In an incubating shaker one moving plate, below the heated chamber, carries the microplate tray on four studs. Four parallel cranks lead it round a 3 mm circle without letting it turn.

- Datum: the main crank pin's axis; z = 0 at the bearings' undersides.
- Bearings, already on their cranks when the plate is lowered over them: one 28 x 8 mm at the centre, and three 22 x 7 mm on a 45 mm radius at 0, 120 and 240°. Only their outer rings may be touched.
- The main shaft, 8 mm in diameter and 1.5 mm off the pin's axis, runs on up through the plate. The other three cranks end 2.5 mm above their bearings, with circlips.
- The cranks must turn freely although their centres may differ by some hundredths of a millimetre.
- Studs: 10 mm in diameter, at (±69, ±70), each held by an M5 screw from below.
- Load: up to 1.4 kg on the studs, of which 1 kg lies on the tray, at 1,200 rpm, where each kilogram pulls with 24 N. The plate's own mass adds to this.
- A motor, 42 mm in diameter, rises past the plate, 89 mm from the main shaft toward -y. To tension the belt it moves 2 mm either way along y.
- A flexible earth lead with an M4 terminal arrives on the +y side.
- Yearly need: 600.

Every kilogram here costs 24 N of shaking force, so metal stays only where bearings and studs need it. A disc of 62 mm radius holds the four bearings, and four arms, 18 mm wide, reach the studs. A full rectangle out to the studs would weigh about 0.25 kg more, or 6 N, and would run into the motor. The disc passes it with 4.5 mm to spare, or 2.5 mm with the motor at the inner end of its belt adjustment.

The plate is milled from 10 mm 6061. That depth takes the 8 mm centre bearing and a 2 mm lip above it. The lips, with 25 and 19 mm openings, rest on the outer rings alone and carry the weight.

All four seats are bored in one set-up, 0.03 mm larger than the bearings. The rings are bonded in while the drive is turned by hand, so each settles where its crank wants it. Tight seats would make the cranks bind.

The arms join the disc with 10 mm radii. An M4 thread at (0, 48) takes the earth lead.

CAD program (CadQuery, mm):

```python
"""Shaking plate."""

from math import atan2, cos, degrees, hypot, radians, sin
import cadquery as cq

CLEAR = {2: 2.4, 3: 3.4, 4: 4.5, 5: 5.5, 6: 6.6, 10: 10.5}  # clearance holes by thread


def corners(x, y):
    return [(x, y), (-x, y), (-x, -y), (x, -y)]


def polar(r, *angles):
    return [(r * cos(radians(a)), r * sin(radians(a))) for a in angles]


BEARING_D, BEARING_W, BEARING_LIP = 22, 7, 19  # 608
BIG_BEARING_D, BIG_BEARING_W, BIG_BEARING_LIP = 28, 8, 25  # 6001
BEARING_SEAT, BIG_BEARING_SEAT = BEARING_D + 0.03, BIG_BEARING_D + 0.03
PLATE_T = 10
IDLERS = polar(45, 0, 120, 240)
TABLE_R = 62
ARM_W = 18
STUDS = corners(69, 70)
TABLE_EARTH_AT = (0, 48)

TOP = cq.Plane(origin=(0, 0, PLATE_T), xDir=(1, 0, 0), normal=(0, 0, 1))
UNDERSIDE = cq.Plane(origin=(0, 0, 0), xDir=(1, 0, 0), normal=(0, 0, -1))

plate = cq.Workplane("XY").circle(TABLE_R).extrude(PLATE_T)
for x, y in STUDS[:2]:
    arm = (
        cq.Workplane("XY")
        .slot2D(2 * hypot(x, y) + ARM_W, ARM_W, degrees(atan2(y, x)))
        .extrude(PLATE_T)
    )
    plate = plate.union(arm)

plate = (
    plate.edges("|Z")
    .filter(lambda e: abs(hypot(e.Center().x, e.Center().y) - TABLE_R) < 0.01)
    .fillet(10)
)

plate = (
    plate.copyWorkplane(cq.Workplane(UNDERSIDE))
    .pushPoints([(0, 0)])
    .cboreHole(BIG_BEARING_LIP, BIG_BEARING_SEAT, BIG_BEARING_W)
    .copyWorkplane(cq.Workplane(UNDERSIDE))
    .pushPoints(IDLERS)
    .cboreHole(BEARING_LIP, BEARING_SEAT, BEARING_W)
    .copyWorkplane(cq.Workplane(TOP))
    .pushPoints(STUDS)
    .hole(CLEAR[5])
    .copyWorkplane(cq.Workplane(TOP))
    .pushPoints([TABLE_EARTH_AT])
    .hole(4)
)

result = plate
```
